A service lid on our carrier would leak at its back edge, because nothing can be screwed down there. Design what keeps that edge shut.

The lid is a flat 3 mm steel sheet, 202 mm front to back and 246 mm wide. It closes an opening of 158 x 196 mm with 12 mm corners. From the opening's centre, the lid's back edge is at -100 mm, and its screws are at -3 mm (±111 across) and +91 mm (±48 across).

A foam gasket, squeezed by 2.4 mm, pushes the back edge up with about 140 N. The lid is put on from above, and may sit a few millimetres out of place while its screws are started. Cables run 13 mm below its underside.

Splash water, and frequent opening. We build 150 a year.

The gasket's back strip lies some 92 mm behind the lid's first screws, and 140 N there lifts the bare lid about 0.6 mm, a quarter of the gasket's squeeze.

Depth is what stiffens it, so I stand a strip on edge: 3 mm S235, 12 mm high, which stays 1 mm above the cables. It is laser-cut, bent twice into a U and welded under the lid. The closed side runs along the back. The two legs run 141 mm forward, past the first screws, so they carry the bending to where the lid is held. They raise the lid's second moment from 553 to 1417 mm⁴ even before the weld's help is counted, and the lift falls to about 0.25 mm.

The U is 188 mm wide, and its back stands 75 mm behind the opening's centre. That leaves 4 mm to the opening's edges, so the lid drops in easily. The 9 mm bends keep the same gap in the corners.

CAD program (build123d, mm):

```python
"""Lid rib."""

from build123d import *

COVER_T = 3
LID_OPENING = (158, 196)
LID_RIB, LID_RIB_PLAY, LID_RIB_R = 12, 4, 9  # a strip on edge under the lid, just inside the opening, holds its screwless back down


def outline(corners, plane=Plane.XY):
    """A face through corners (u, v) or (u, v, radius)."""
    area = sum(a[0] * b[1] - a[1] * b[0] for a, b in zip(corners, [*corners[1:], corners[0]]))
    with BuildSketch(plane) as sketch:
        Polygon(*[c[:2] for c in corners][::1 if area > 0 else -1], align=None)
        for u, v, r in (c for c in corners if len(c) > 2):
            fillet(sketch.vertices().sort_by_distance((u, v, 0))[0], r)
    return sketch.sketch


def folded(outside, t, plane):
    """The section of a folded sheet, from the corners and radii of its outer face."""
    ways = [(Vector(b[:2]) - Vector(a[:2])).normalized() for a, b in zip(outside, outside[1:])]
    hand = 1 if ways[0].cross(ways[1]).Z > 0 else -1
    inward = [Vector(-w.Y, w.X) * hand for w in ways]
    inside = []
    for c, a, b in zip(outside, [inward[0], *inward], [*inward, inward[-1]]):
        p = Vector(c[:2]) + (a + b) * t / (1 + a.dot(b))
        inside.append((p.X, p.Y, *[r - t for r in c[2:]]))
    return outline([*outside, *inside[::-1]], plane)


x, y = (size / 2 - LID_RIB_PLAY for size in LID_OPENING)
with BuildPart() as part:
    extrude(folded([(x - LID_RIB_R, -y), (-x, -y, LID_RIB_R), (-x, y, LID_RIB_R), (x - LID_RIB_R, y)], COVER_T, Plane.XY), LID_RIB)

result = part.part
```
